One piece does two jobs here: it bolts a platform onto a shaft, and it carries the hand knob that clamps a block of tubes on top. 300 a year.

Heights are from the platform's top face. Below it are 5 mm of platform with an 8.2 mm hole, then an M8 thread in the shaft, 15 mm deep. Above it, the tube block has a recess 15 mm across and 11 mm deep, then a 10.5 mm bore; a hub above that has a 10.2 mm bore. With the cover seated, the knob's M10 thread starts at 56.8 mm and is 13.5 mm long. If the cover is put on wrongly, the knob sits 11.2 mm higher and must then find no thread.

The knob is turned with 2 N m and pulls 1,000 N; shaking adds up to 380 N. It gets wiped with ethanol.

Turned from 12 mm hexagon bar in 303 stainless, it needs no plating that wiping could wear off.

The hexagon stays at full size for the first 10 mm, inside the block's recess. It clamps the platform and takes a spanner, so the stud can be set much tighter than the knob's 2 N m and stays put when the knob is undone. The M8 end is 17 mm long, with 12 mm in the shaft. The 1,380 N from clamp and shaking put about 24 MPa in the M10 thread.

The upper shank is 10 mm across and ends at 68 mm, exactly where a knob on a misplaced cover begins, so that it can't catch. A properly seated knob still gets nearly 10 mm of full thread. The top 16 mm is threaded, and 1.5 mm chamfers lead in at both ends.

The part in build123d (millimetres):

```python
"""Stud. M8 into the shaft, M10 for the knob, which finds no thread while the cover is put on wrongly."""

from build123d import *

STUD_AF = 12
STUD_FOOT = 17
STUD_BODY = 10
STUD_TOP = 68
STUD_D = 10
STUD_CHAMFER = 1.5
UP = (Align.CENTER, Align.CENTER, Align.MIN)


def turned(*steps, bore=0):
    """A round piece from (diameter, from, to) along z."""
    with BuildPart() as part:
        for d, start, end in steps:
            with Locations((0, 0, start)):
                Cylinder(d / 2, end - start, align=UP)
        if bore:
            Hole(bore / 2)
    return part.part


def end_edges(part, *ends):
    """The largest circle at the lowest (0) or highest (-1) end."""
    return [part.edges().filter_by(GeomType.CIRCLE).group_by(Axis.Z)[end].sort_by(SortBy.RADIUS)[-1] for end in ends]


with BuildPart() as stud:
    add(turned((8, -STUD_FOOT, 0), (STUD_D, STUD_BODY, STUD_TOP)))
    chamfer(end_edges(stud.part, 0, -1), STUD_CHAMFER)
    with BuildSketch():
        RegularPolygon(STUD_AF / 2, 6, major_radius=False)
    extrude(amount=STUD_BODY)

result = stud.part
```
